A toy quadcopter needs a glowing cover round its front left propeller that meets walls before the blades do. The datum is the rotor axis in the cover's top plane, with x outward and y to the tail; the plane droops 8° outward and 3° toward the nose. The propeller is 46 mm across, and its tips turn about 3 mm above the datum.

A frame ring supports the cover at z −4.7. It has 1.6 mm holes at (−11.5, 29), (21.5, −26.5), (22, 21) and (−19.9, −20.5), and is 1.8 mm thick at the last, 0.7 mm elsewhere. Two 1.2 mm struts cross beneath at ±60°, up to z −4.8. The fuselage side is 23.2 mm inward of the axis.

Inside goes a flexible light strip, 3.5 mm high and 0.2 mm thick, bent through 260° about a line at −7°, with four LEDs 80° apart facing outward. Its leads leave inward near y 30. The craft weighs 62 g and falls from 2 m; 200,000 covers are needed yearly.

Light has to spread through the wall and the wall has to survive knocks: milky PP does both. It is injection moulded as a shell 5.4 mm deep with 0.7 mm walls, open underneath so that it draws straight.

The opening's radius is 25.5 mm, 2.5 mm outside the blade tips. The outer side lies a little over 29 mm from the axis, so a flat wall stops some 6 mm short of the blades while the craft is level. The tips turn above the cover, so a lean of 20° toward the wall leaves about 3 mm, and beyond some 35° the blades touch first. The craft's controller must therefore hold the lean to 25°, where some 2 mm is left.

The strip wraps the inner wall at 27.1 mm radius. Ribs behind the LEDs and ribs between them pinch it by 0.04 mm on each face, and a hook holds each end, so no glue is needed. The ribs have lead-ins, because the strip is pushed in from below. The three outer ribs run into the outer wall: if they ended at 29.8 mm radius, the one at 73° would stop about 0.1 mm short of it, which is too thin for the mould's steel between them.

Bosses over the first two holes take 1.4 mm screws. Pegs of 1.5 mm enter the other two; the one at the thick spot is 2.4 mm long and passes right through. The inner wall is notched over the struts, and a shallow wedge is sunk into the top near the fuselage.

The model, in FreeCAD:

```python
"""Front left guard."""

import FreeCAD as App
import Part
from FreeCAD import Vector
from math import copysign, cos, radians, tan

WALL = 0.7  # the guard's walls and ribs
DRAFT = 1.0
RIB_DRAFT = 0.6
PLAY = 0.1
SCREW_D = 1.4
SHORT_SCREW = 4
PILOT_D = 1.1
CLEAR_D = 1.6
BOSS_D = 2.8


class FRONT:
    """The left rotor of one end of the craft, with its guard."""
    x = 36.5
    y = -35
    foot = 0  # height of the frame's origin, which lies on the rotor's axis
    guard_top = 29.7  # height of the guard's top face on the rotor's axis
    tilt = 8  # the guard droops outward by this angle
    pitch = 3  # and its front edge by this one
    outline = [(-28, 36, 2), (-28, -21.7, 2), (31.5, -42, 14.5), (28.8, 25.8, 12)]  # the guard's corners (x, y, radius), from the rotor's axis
    screws = [(-11.5, 29), (21.5, -26.5)]  # the guard's two screws (x, y)
    pegs = [(22, 21), (-19.9, -20.5)]  # and its two pegs, the second of which ties it to the narrow root
    strip_turn = -7  # direction of the middle of the LED strip


OPENING_R, GUARD_H, GUARD_EDGE = 25.5, 5.4, 1.2
GUARD_DENT = (-20, -15.3, 24.5, 30.5, 1.0)  # a wedge sunk into the front guards: x, x, y, y, depth at its rear
STRUT_W = 1.2
STRUT_ANGLE = 60
TAB_T = 1.8
STRIP_T = 0.2
LED_PITCH = 80
STRIP_END = 10
STRIP_R = OPENING_R + WALL + 0.9
STRIP_HALF = 1.5 * LED_PITCH + STRIP_END
STRIP_PINCH, STRIP_RIB_H, STRIP_HOOK = 0.04, 3, 1.8
HALF_W = 13.3
TAIL_Y = 48.5


def lean(height, angle=DRAFT):
    """How far a drafted face moves in over that height."""
    return height * tan(radians(angle))


def outline(corners, inset, z):
    """A wire at height z through the corners (x, y, radius), which run anticlockwise, moved in by inset."""
    points = [Vector(x, y, z) for x, y, _ in corners]
    runs = []
    for before, here, after, corner in zip(points[-1:] + points[:-1], points, points[1:] + points[:1], corners):
        a, b = (Vector(p.y - q.y, q.x - p.x, 0).normalize() for p, q in ((before, here), (here, after)))
        inward = (a + b) * (1 / (1 + a.dot(b)))
        if corner[2] > max(inset, 0):
            centre, radius = here + inward * corner[2], corner[2] - inset
            runs.append([centre - a * radius, centre - (a + b).normalize() * radius, centre - b * radius])
        else:
            runs.append([here + inward * inset])
    edges = []
    for run, following in zip(runs, runs[1:] + runs[:1]):
        if len(run) == 3:
            edges.append(Part.Arc(*run).toShape())
        edges.append(Part.LineSegment(run[-1], following[0]).toShape())
    return Part.Wire(edges)


def prism(corners, z0, z1, inset=0.0, draft=DRAFT, at=None):
    """A drafted prism that narrows upward (downward if draft is negative) and has the outline's size at height at."""
    at = z0 if at is None else at
    return Part.makeLoft([outline(corners, inset + lean(z - at, draft), z) for z in (z0, z1)], True, True)


def rectangle(x0, x1, y0, y1, radius=0):
    (x0, x1), (y0, y1) = sorted((x0, x1)), sorted((y0, y1))
    return [(x0, y0, radius), (x1, y0, radius), (x1, y1, radius), (x0, y1, radius)]


def block(x0, x1, y0, y1, z0, z1, draft=0.0, at=None, radius=0):
    return prism(rectangle(x0, x1, y0, y1, radius), z0, z1, 0, draft, at)


def post(x, y, d, z0, z1, draft=RIB_DRAFT, at=None):
    """A round boss or hole, d across at height at, that narrows upward (downward if draft is negative)."""
    at = z0 if at is None else at
    return Part.makeCone(d / 2 - lean(z0 - at, draft), d / 2 - lean(z1 - at, draft), z1 - z0, Vector(x, y, z0))


def across(points, half=30.0):
    """A side profile (y, z) drawn right across the fuselage."""
    corners = [Vector(-half, y, z) for y, z in points]
    return Part.Face(Part.makePolygon(corners + corners[:1])).extrude(Vector(2 * half, 0, 0))


def pilot(x, y, z, depth):
    """The hole for a tapping screw that enters at z and goes up, with its lead-in."""
    lead_in = Part.makeCone(SCREW_D / 2 + 0.05, PILOT_D / 2, 0.3, Vector(x, y, z))
    hole = Part.makeCone(PILOT_D / 2, PILOT_D / 2 - lean(depth, RIB_DRAFT), depth - 0.3, Vector(x, y, z + 0.3))
    return lead_in.fuse(hole)


def peg(d, length):
    solid = Part.makeCylinder(d / 2, length)
    return solid.makeChamfer(0.3, [e for e in solid.Edges if e.CenterOfMass.z > length - 0.001])


def guard_place():
    """Where a left guard lies on its frame."""
    turn = App.Rotation(Vector(1, 0, 0), FRONT.pitch) * App.Rotation(Vector(0, 1, 0), FRONT.tilt)
    return App.Placement(Vector(0, 0, FRONT.guard_top - FRONT.foot), turn)


def fuselage_room(gap):
    """What the fuselage takes from a left guard, in the frame's coordinates."""
    return block(-20, HALF_W + gap, -90, TAIL_Y + gap, 5, 60).translated(Vector(-FRONT.x, -FRONT.y, -FRONT.foot))


def guard_skin(inset=0.0):
    low = -GUARD_H - inset
    solid = prism(FRONT.outline, low, -inset, inset, DRAFT, -GUARD_H)
    solid = solid.makeFillet(GUARD_EDGE - inset, [e for e in solid.Edges if e.CenterOfMass.z > -inset - 0.001])
    return solid.cut(post(0, 0, 2 * (OPENING_R + inset), low - 1, 1, -DRAFT, -GUARD_H))


def turned(shape, angle):
    return shape.rotated(Vector(0, 0, 0), Vector(0, 0, 1), angle)


def strut_notches():
    half = STRUT_W / 2 + 0.2
    return [turned(block(OPENING_R - 1, OPENING_R + WALL + 0.3, -half, half, -GUARD_H - 1, -GUARD_H + WALL + PLAY), angle) for angle in (STRUT_ANGLE, -STRUT_ANGLE)]


def guard_dent(grow=0.0):
    """The wedge that is sunk into a front guard beside the fuselage."""
    x0, x1, y0, y1, depth = GUARD_DENT
    dent = block(x0 - grow, x1 + grow, y0 - grow, y1 + grow, -depth - grow - 1, 1, -5, 0, radius=0.4 + grow)
    return dent.common(across([(2 * y0 - y1, depth - grow), (2 * y1 - y0, -2 * depth - grow), (2 * y1 - y0, 2), (2 * y0 - y1, 2)]))


def strip_rib(face, back, y0=-WALL / 2, y1=WALL / 2):
    """A rib from the radius back to the strip's face, with a lead-in."""
    top, low = -WALL / 2, -WALL - STRIP_RIB_H
    profile = [(back, top), (back, low), (face + copysign(0.4, back - face), low), (face, low + 0.8), (face, top)]
    corners = [Vector(x, y0, z) for x, z in profile]
    return Part.Face(Part.makePolygon(corners + corners[:1])).extrude(Vector(0, y1 - y0, 0))


floor, outside = -GUARD_H + WALL, STRIP_R + STRIP_T

# the LED strip is pinched between ribs behind its LEDs and ribs between them, and a hook keeps each end in
ribs = []
for i in range(4):
    ribs.append(turned(strip_rib(STRIP_R + STRIP_PINCH, OPENING_R), FRONT.strip_turn + (i - 1.5) * LED_PITCH))
for i in range(3):
    # reaches past the outer wall, in which the skin below trims it
    ribs.append(turned(strip_rib(outside - STRIP_PINCH, outside + 5), FRONT.strip_turn + (i - 1) * LED_PITCH))
for way in (1, -1):
    end = FRONT.strip_turn + way * STRIP_HALF
    ribs.append(turned(block(OPENING_R, outside + WALL, way * 0.3, way * (0.3 + WALL), -WALL - STRIP_RIB_H, -WALL / 2), end))
    ribs.append(turned(strip_rib(outside, outside + WALL, way * 0.3, -way * STRIP_HOOK), end))
ribs = ribs[0].multiFuse(ribs[1:]).removeSplitter().common(guard_skin(WALL / 4))

cover = guard_skin().cut(guard_skin(WALL))
cover = cover.fuse(ribs).removeSplitter()
# two screw bosses and two pegs meet the frame's ring
for x, y in FRONT.screws:
    cover = cover.fuse(post(x, y, BOSS_D, floor, -WALL / 2, -DRAFT))
    cover = cover.cut(pilot(x, y, floor, SHORT_SCREW - WALL + 0.6))
for (x, y), length in zip(FRONT.pegs, (WALL, TAB_T + 0.6)):
    cover = cover.fuse(post(x, y, CLEAR_D + 0.4, floor, -WALL / 2, -DRAFT))
    place = App.Placement(Vector(x, y, floor), App.Rotation(Vector(1, 0, 0), 180))
    cover = cover.fuse(peg(CLEAR_D - PLAY, length).transformed(place.toMatrix()))
cover = cover.removeSplitter()
cover = cover.fuse(guard_dent(WALL).common(guard_skin(WALL / 2))).removeSplitter()
cover = cover.cut(guard_dent())
# a wall shuts the narrow end, toward the nose
end = (HALF_W + PLAY - FRONT.x) / cos(radians(FRONT.tilt)) - lean(floor, FRONT.tilt) + WALL
wall = block(end - 2, end, FRONT.outline[1][1] - 5, 0, floor + 0.4, 0, -DRAFT)
cover = cover.fuse(wall.common(guard_skin(WALL / 2))).removeSplitter()
for notch in strut_notches():
    cover = cover.cut(notch)
cover = cover.cut(fuselage_room(PLAY).transformed(guard_place().inverse().toMatrix()))

result = cover.removeSplitter()
Part.show(result)
```
